The metal chuck of a wafer probe station is also a test contact at up to 200 V DC. This part separates it from the metal carrier below and passes its load on. Angles are about the chuck's axis.
- Above: the chuck, flat underneath, 145 across.
- Below: the carrier, 140 across with a 52 bore. Three steel levelling screws stand 0.5 out of it on a circle of 110, at 40°, 160° and 280°, with tips 2.3 across.
- Three plastic M4 screws, on the same circle at 30°, 150° and 270°, pull the chuck down. They reach 10 above the carrier and need 5 of thread in the chuck.
- Three 3 mm lift pins on a circle of 40 pass through freely.
- Up to 50 N may press anywhere on the chuck, which must stay level within 0.01.
- 60 are needed a year.

The part must insulate and yet not give, as the chuck's level depends on it. A plastic ring would creep under the levelling screws. I take alumina, pressed with its holes, fired, and ground parallel on both faces.

It is 4 thick. With the 0.5 gap that leaves the M4 screws 5.5 of thread in the chuck. 200 V over 4 mm is 50 V/mm, far below what alumina stands. 50 N at the chuck's rim puts up to 50 x 100 / 82.5 = 61 N on one levelling screw, or 15 MPa under its tip, which is little for a ceramic.

The ring is 124 outside, so 4 mm of wall remains beyond the screw holes, while its edge stays 10.5 inside the chuck's rim, sheltered from what is wiped off the top. The bore of 52 matches the carrier's and clears the lift pins by 4.5. The holes are 5.5 for M4 screws, since fired holes are less exact than drilled ones.

The part in FreeCAD (millimetres):

```python
"""Chuck insulator."""

import math

import FreeCAD as App
import Part
from FreeCAD import Vector


def polar(radius, angle, centre=(0, 0)):
    return centre[0] + radius * math.cos(math.radians(angle)), centre[1] + radius * math.sin(math.radians(angle))


def bolt_circle(d, count, start=0, centre=(0, 0)):
    return [polar(d / 2, start + 360 * i / count, centre) for i in range(count)]


INSULATOR_T = 4
CHUCK_CIRCLE = 110
CHUCK_SCREWS = bolt_circle(CHUCK_CIRCLE, 3, 30)

insulator = Part.makeCylinder(124 / 2, INSULATOR_T)
insulator = insulator.cut(Part.makeCylinder(52 / 2, INSULATOR_T))
for x, y in CHUCK_SCREWS:
    insulator = insulator.cut(Part.makeCylinder(5.5 / 2, INSULATOR_T, Vector(x, y, 0)))

result = insulator
Part.show(result)
```
